In a spectrophotometer's sample chamber, a carriage 80 mm long slides 63 mm to bring four cuvettes, 21 mm apart, into the beam; this frame holds its guides, ends its travel and marks the four places. From the centre of the frame's underside, it rests on four M4 screw bosses at x ±32, y ±55; two 6 mm guide rods, tapped M3 at the ends, lie at x ±16, 14.5 mm up, and a 6 mm pull rod passes the front between them at that height. A sprung 6 mm steel ball under the carriage presses down with about 5 N on the centre line. The chamber is 154 mm long inside, samples in water or ethanol may spill, a hand can pull with 50 N at the end of travel, and 3,000 are needed yearly.

Guides, end stops and ball seats must agree with each other, so one strip provides all three. It is 2 mm stainless 304, which stands spills and the ball's rubbing, laser cut and bent up at both ends.

The ends stand 143 mm apart inside, the carriage's 80 mm plus its 63 mm stroke, so the walls themselves are the stops. Outside, 147 mm fits the chamber. The guide rods are screwed between them and tie them together.

Four holes of 3.5 mm, drilled in one jig at 21 mm pitch, are the seats. The 6 mm ball sinks 0.56 mm into each, enough to feel and easy to leave.

A 50 N pull at the very top of an end wall, 20.5 mm above the floor, bends its 78 mm wide root with 20 MPa.

CAD program (CadQuery, mm):

```python
"""Changer frame, its front toward -Y. The centre of its underside is at (0, 0, 19.5), not at the origin."""

import cadquery as cq

M3_CLEAR = 3.4
M4_CLEAR = 4.5
THICK = 2
ROD_Z = 34
SKIN = 2.5
BASE_Z = 14
FLOOR_Z = BASE_Z + SKIN
FRAME_Z = FLOOR_Z + 3  # on bosses, above a spill
CELL_PITCH = 21
CELLS = [CELL_PITCH * (i - 1.5) for i in range(4)]
STROKE = 3 * CELL_PITCH
CARRIAGE_L = 80
ROD_D = 6
GUIDE_GAP = 32
GUIDE_L = CARRIAGE_L + STROKE
FRAME_W, FRAME_SCREWS = 78, [(x, y) for x in (-32, 32) for y in (-55, 55)]
DETENT_D = 3.5


def pair(gap):
    return [(-gap / 2, 0), (gap / 2, 0)]


drilled = True

end, top = GUIDE_L / 2, ROD_Z + 8
inside = (
    cq.Workplane("XY", origin=(0, 0, FRAME_Z + THICK))
    .box(FRAME_W, 2 * end, top - FRAME_Z - THICK, centered=(True, True, False))
    .edges("|X and <Z")
    .fillet(THICK)
)
part = (
    cq.Workplane("XY", origin=(0, 0, FRAME_Z))
    .box(FRAME_W, 2 * (end + THICK), top - FRAME_Z, centered=(True, True, False))
    .edges("|X and <Z")
    .fillet(2 * THICK)
    .cut(inside)
)
part = part.faces("<Z").workplane(origin=(0, 0, 0)).pushPoints(FRAME_SCREWS).hole(M4_CLEAR)
if drilled:
    # detent seats
    part = (
        part.faces("<Z")
        .workplane(origin=(0, 0, 0))
        .pushPoints([(0, y) for y in CELLS])
        .hole(DETENT_D)
    )
part = (
    part.faces("<Y")
    .workplane(origin=(0, 0, ROD_Z))
    .hole(ROD_D + 2, GUIDE_L / 2)
    .pushPoints(pair(GUIDE_GAP))
    .hole(M3_CLEAR)
)

result = part
```
